- Spreads the load of an antenna post into a thin plastic deck, from below.
- Datum: the post's axis where it meets the deck's underside.
- Deck: 3 mm ASA, flat here, with a 17 hole for the post's M16 stud.
- Below the part comes a round levelling wedge, 56 across, then a washer and nut.
- Outboard, the deck turns down 46 from the axis, with an inside radius of 6. Inboard, a girder stands 65 away; it ends 23 ahead of the axis. Aft, the deck bends down at a knuckle 66 from the axis.
- Load: a hand pulls sideways with 100 N, 104 above the deck, so 10.4 N m from any side.
- Damp salt air and sun-heated deck.
- Two posts a boat, 80 parts a year.

The wedge alone would press on a 56 circle of 3 mm deck. A plate 120 x 76 has 3.7 times that area, and takes the pull out to stiffer deck nearer the edge.

It is 4 mm ASA, laser-cut and bonded on. The same plastic as the deck lets one adhesive hold both, and the two expand alike under a hot sun. Deck and plate together are 7 thick under the nut.

The 76 lies across the boat. It reaches 38 outboard, which stays clear of the bend where the deck turns down. The length runs fore and aft, where there is room: its after end stops 6 short of the knuckle. The corners are rounded 12, so that the bond has no sharp corner to peel from.

The hole is 18, one more than the deck's, so a plate bonded slightly off its mark still lets the stud through.

The part in FreeCAD (millimetres):

```python
"""Post doubler."""

import FreeCAD as App
import Part
from FreeCAD import Vector


POST_HOLE = 17
POST_DOUBLER, DOUBLER_T = [(-60, 38), (60, 38)], 4
half = POST_DOUBLER
thickness = DOUBLER_T
holes = [((0, 0), POST_HOLE + 1)]

(left, top), (right, _) = half
plate = Part.makeBox(right - left, 2 * top, thickness, Vector(left, -top, -thickness))
plate = plate.makeFillet(12, [e for e in plate.Edges if e.BoundBox.ZLength > thickness / 2])
for (x, y), d in holes:
    plate = plate.cut(Part.makeCylinder(d / 2, thickness + 2, Vector(x, y, -thickness - 1)))

result = plate
Part.show(result)
```
